This is the chassis of a 23 g solar toy car, and every gram adds drag; 100,000 are needed a year. From its centre, with x across and y forward, four axle brackets hang under it on M2 screws at x = ±12 mm, y = ±22.5 and ±27.5 mm. A motor clip on top shares the screw at (-12, -22.5) and has its own M2 screw at (-7, -10.5), and a solar panel sits on a 23 × 25 mm adhesive pad centred at (0, 5.5). A child may press 50 N on the panel, carried by the axles at y = ±25 mm, and a gear turning at x = -18.7 mm with 0.5 mm of float limits the width to 36 mm.

The press decides the section. Spread by the pad between supports 50 mm apart, 50 N gives about 446 N mm.

I mould a flat plate in tinted acrylic, 60 × 30 × 2 mm. That leaves at least 1.4 mm of material between any screw hole and the edge, and keeps the sides well clear of the gear.

A slot of 27 × 9 mm under the panel saves 0.6 g, and the pad bridges it. The two strips beside it have 21 × 2²/6 = 14 mm³, so they see 32 MPa, about half of what acrylic bears.

The nine holes are 2.1 mm, close on M2, because the screws locate the brackets and clip. Outer walls and slot have 1° of draft, the corners are rounded to 2 mm, and everything draws in one direction, so the mould needs no slides.

The part in FreeCAD (millimetres):

```python
"""Plate. Underside on z = 0."""

import FreeCAD as App
import Part
from FreeCAD import Vector
import math

DRAFT = 1  # degrees, on moulded walls
WHEELBASE = 50
WHEEL_D = 30
PLATE_L = 60
PLATE_W = 30
PLATE_T = 2
PLATE_R = 2
SLOT_L = 27  # it runs on under the panel
SLOT_W = 9
SLOT_R = 1.5
SCREW_ROWS = 24  # across the car
SCREW_PITCH = 5  # in brackets and clip
SCREW_HOLE = 2.1  # close on M2: the screws locate brackets and clip
AXLE_DROP = 7  # from the plate's underside to the axle
MODULE = 0.5
MESH_PLAY = 0.2  # added to the centre distance; the car's weight takes 0.06 of it back in the bearing
GEAR_TEETH = 50
PINION_TEETH = 8
MOTOR_D = 6
PANEL_Y = 4
AXLE_Z = WHEEL_D / 2
FRONT_Y, REAR_Y = WHEELBASE / 2, -WHEELBASE / 2
PLATE_Z = AXLE_Z + AXLE_DROP
DECK_Z = PLATE_Z + PLATE_T
PITCH_CENTRES = MODULE * (GEAR_TEETH + PINION_TEETH) / 2
CENTRES = PITCH_CENTRES + MESH_PLAY
MOTOR_Z = DECK_Z + MOTOR_D / 2
MOTOR_Y = REAR_Y + math.sqrt(CENTRES**2 - (MOTOR_Z - AXLE_Z) ** 2)
CLIP_X = (SCREW_PITCH - SCREW_ROWS) / 2
CLIP_REACH = MOTOR_Y - (REAR_Y + SCREW_PITCH / 2)  # its rear foot sits on a screw of the gear's own bracket, which fixes the centres
BRACKET_SCREWS = [(side * SCREW_ROWS / 2, axle + step * SCREW_PITCH / 2) for axle in (REAR_Y, FRONT_Y) for side in (-1, 1) for step in (-1, 1)]
CLIP_SCREW = (CLIP_X + SCREW_PITCH / 2, MOTOR_Y + CLIP_REACH)


def rounded_rectangle(width, length, radius, y, z):
    dx, dy = width / 2 - radius, length / 2 - radius
    up = Vector(0, 0, 1)
    return Part.Wire([
        Part.makeLine(Vector(dx + radius, y - dy, z), Vector(dx + radius, y + dy, z)),
        Part.makeCircle(radius, Vector(dx, y + dy, z), up, 0, 90),
        Part.makeLine(Vector(dx, y + dy + radius, z), Vector(-dx, y + dy + radius, z)),
        Part.makeCircle(radius, Vector(-dx, y + dy, z), up, 90, 180),
        Part.makeLine(Vector(-dx - radius, y + dy, z), Vector(-dx - radius, y - dy, z)),
        Part.makeCircle(radius, Vector(-dx, y - dy, z), up, 180, 270),
        Part.makeLine(Vector(-dx, y - dy - radius, z), Vector(dx, y - dy - radius, z)),
        Part.makeCircle(radius, Vector(dx, y - dy, z), up, 270, 360),
    ])


def drafted_block(width, length, radius, y=0):
    inset = PLATE_T * math.tan(math.radians(DRAFT))
    bottom = rounded_rectangle(width, length, radius, y, 0)
    top = rounded_rectangle(width - 2 * inset, length - 2 * inset, radius - inset, y, PLATE_T)
    return Part.makeLoft([bottom, top], True, True)


plate = drafted_block(PLATE_W, PLATE_L, PLATE_R)
plate = plate.cut(drafted_block(SLOT_W, SLOT_L, SLOT_R, PANEL_Y))
for x, y in BRACKET_SCREWS + [CLIP_SCREW]:
    plate = plate.cut(Part.makeCylinder(SCREW_HOLE / 2, PLATE_T + 2, Vector(x, y, -1)))

result = plate
Part.show(result)
```
